- Closes the left side and front end of a narrow robot housing in a clean room. It carries no load beyond wiping and handling.
- Datum: x and y from the housing's middle, z from the deck. Outer faces lie at x 97 and y -35; the base's top is at z 10.
- The side cover laps over it: inner faces at z 309.5 on top and y 33.5 on the right. M3 screws come through at (89, ±26) and (2, -27) on top, and at x 89, z 39 on the right.
- The rear cover's inner face is at x -95.5, with M3 screws at y -25.5, z 39 and 279.
- Two switches, 30 mm square, face forward at y 1, z 114 and 164.
- Two tube ports, 11 mm across, stick out at y -6, z 26 and 46.
- A 29 mm hub turns at (-57, -10) through the top. The head on it, 62 x 78 mm, overhangs this cover from z 321 up and is taken off first.
- It must come off with switches and ports in place.
- Quantity: 60 a year.

At 60 a year a folded sheet needs no tool of its own. I use 1.5 mm 5052-H32, which bends well, with 1.5 mm inside radii, and anodise it black.

One piece makes the long wall and the front end. Flanges reaching 15 mm in from the outer faces lie under the neighbouring covers. They hold six self-clinching M3 nuts, because 1.5 mm of aluminium is too thin for a durable M3 thread. The corners where three bends meet are left open, and the front right bend is slit beside the low side screw so that bending doesn't draw the hole. The front end's top flange runs to y 32, 1.5 mm past the line where the front right bend starts. If that bend reached up to the top flange's end at z 305.5, the sheet would have to be flat and bent at once over those 1.5 mm, and couldn't be folded. So the bend and the right flange end at z 304.5, which leaves a 1 mm slit under the top flange's end.

The switch windows are 34 mm square, 2 mm clear all round. The ports get a slot 16 mm wide that is open at the bottom, so the cover, once the head is off, tips forward and lifts away over them. The long top flange is cut back to 16 mm from the hub's axis, which leaves 1.5 mm.

The part in build123d (millimetres):

```python
"""Front cover. The blank side and the switch end, with flanges for the other covers; tipped forward, it lifts off switches and ports."""

from build123d import *

UP = (0, 0, 1)
DOWN = (0, 0, -1)
FRONT = (1, 0, 0)
LEFT = (0, -1, 0)
STANDING = (Align.CENTER, Align.CENTER, Align.MIN)
CASE_L, CASE_W, CASE_TOP = 194, 70, 311
CASE_X, CASE_Y = CASE_L / 2, CASE_W / 2
AXIS_X, AXIS_Y = -57, -10
SHEET, BEND_R = 1.5, 1.5
BEND = SHEET + BEND_R
RELIEF = BEND + 1  # length of the slits beside a flange
COVER_Z = 10.5
FLANGE, SEAM = 15, 0.4
SCREW_INSET, TOP_SCREW_Y = 8, 26  # each clinch nut stands 5 or more from bends and edges
REAR_SCREW_Y = 25.5  # a hex key passes these screws on its way down to the bolts that hold the base to the deck
COVER_SCREW_Z = (39, 279)
TOP_SCREWS = [*[(CASE_X - SCREW_INSET, side * TOP_SCREW_Y) for side in (-1, 1)], (2, SCREW_INSET - CASE_Y)]
REAR_SCREWS = [(side * REAR_SCREW_Y, z) for side in (1, -1) for z in COVER_SCREW_Z]
BEND_SLIT_H = 18
CORNER_SLIT_H = 1  # parts the front right bend from the top flange's end
CLINCH_HOLE = 4.2
HUB_HOLE = 32
WINDOW, WINDOW_R, SWITCH_Y, SWITCH_Z = 34, 2, 1, (164, 114)
PORT_Y = -6
PORT_SLOT_W = 16
PORT_SLOT_TOP = 56
FRAME_RIGHT = CASE_Y - SHEET


def at(point, way=UP, across=None):
    """A place whose z axis points along way, and whose x axis along across."""
    return Location(Plane(origin=point, x_dir=across, z_dir=way))


def middle(span):
    return sum(span) / 2


def extent(span):
    return span[1] - span[0]


def rectangle(u, v, radius=0, mode=Mode.ADD):
    """A rectangle between two limits each way, in the open sketch."""
    with Locations((middle(u), middle(v))):
        if radius:
            RectangleRounded(extent(u), extent(v), radius, mode=mode)
        else:
            Rectangle(extent(u), extent(v), mode=mode)


def drill(points, way, diameter, depth):
    with Locations(*[at(point, way) for point in points]):
        Cylinder(diameter / 2, depth, align=STANDING, mode=Mode.SUBTRACT)


def fold(plane, line, width, thickness=SHEET, radius=BEND_R):
    """A bent strip about a middle line, drawn on a plane and extruded along its normal."""
    with BuildSketch(plane) as section:
        with BuildLine() as path:
            FilletPolyline(*line, radius=radius + thickness / 2)
        trace(path.line.edges(), line_width=thickness)
    extrude(section.sketch, width, dir=plane.z_dir)


def across_x(x):
    """Sketch axes y and z; extrudes toward the front."""
    return Plane.YZ.offset(x)


def across_y(y):
    """Sketch axes x and z; extrudes toward the left."""
    return Plane.XZ.offset(-y)


def rear_flange(side, top):
    """A side wall's return flange for the rear cover"""
    wall, end = side * (CASE_Y - SHEET / 2), SHEET - CASE_X
    fold(Plane.XY.offset(COVER_Z), [(end + FLANGE, wall), (end + SHEET / 2, wall), (end + SHEET / 2, side * (CASE_Y - FLANGE))], top - COVER_Z)
    drill([(end, y, z) for y, z in REAR_SCREWS if y * side > 0], FRONT, CLINCH_HOLE, SHEET)


front, left, top = CASE_X - SHEET / 2, SHEET / 2 - CASE_Y, CASE_TOP - 1.5 * SHEET
end, wall_top = SHEET - CASE_X, CASE_TOP - SHEET - RELIEF  # corners open where three bends meet
right = FRAME_RIGHT - SHEET / 2
with BuildPart() as cover:
    fold(Plane.XY.offset(COVER_Z), [(end + FLANGE, left), (front, left), (front, right), (CASE_X - FLANGE, right)], wall_top - COVER_Z)
    # The right bend and flange end lower, as the front end's top flange runs past the line where that bend starts
    with Locations((CASE_X, FRAME_RIGHT, wall_top)):
        Box(2 * FLANGE, 2 * BEND, 2 * CORNER_SLIT_H, mode=Mode.SUBTRACT)
    rear_flange(-1, wall_top)
    fold(across_x(end + BEND), [(left, wall_top), (left, top), (FLANGE - CASE_Y, top)], CASE_X - end - 2 * BEND)
    # The long flange is cut back round the hub and the end flange
    with BuildSketch(Plane.XY.offset(CASE_TOP - SHEET)):
        with Locations((AXIS_X, AXIS_Y)):
            SlotCenterToCenter(2 * FLANGE, HUB_HOLE)
        rectangle((CASE_X - FLANGE - SEAM, CASE_X), (BEND + SEAM - CASE_Y, 0))
    extrude(amount=-SHEET, mode=Mode.SUBTRACT)
    fold(across_y(CASE_Y - BEND), [(front, wall_top), (front, top), (CASE_X - FLANGE, top)], CASE_W - 2 * (BEND + SEAM))
    with BuildSketch(across_x(CASE_X - SHEET)):
        with Locations(*[(SWITCH_Y, z) for z in SWITCH_Z]):
            RectangleRounded(WINDOW, WINDOW, WINDOW_R)
        rectangle((PORT_Y - PORT_SLOT_W / 2, PORT_Y + PORT_SLOT_W / 2), (0, PORT_SLOT_TOP))
    extrude(amount=SHEET, mode=Mode.SUBTRACT)
    # The bend is slit beside the side screw, so that it doesn't draw the hole
    with Locations((CASE_X, FRAME_RIGHT, COVER_SCREW_Z[0])):
        Box(2 * BEND, 2 * BEND, BEND_SLIT_H, mode=Mode.SUBTRACT)
    drill([(x, y, CASE_TOP - SHEET) for x, y in TOP_SCREWS], DOWN, CLINCH_HOLE, SHEET)
    drill([(CASE_X - SCREW_INSET, FRAME_RIGHT, COVER_SCREW_Z[0])], LEFT, CLINCH_HOLE, SHEET)

result = cover.part
```
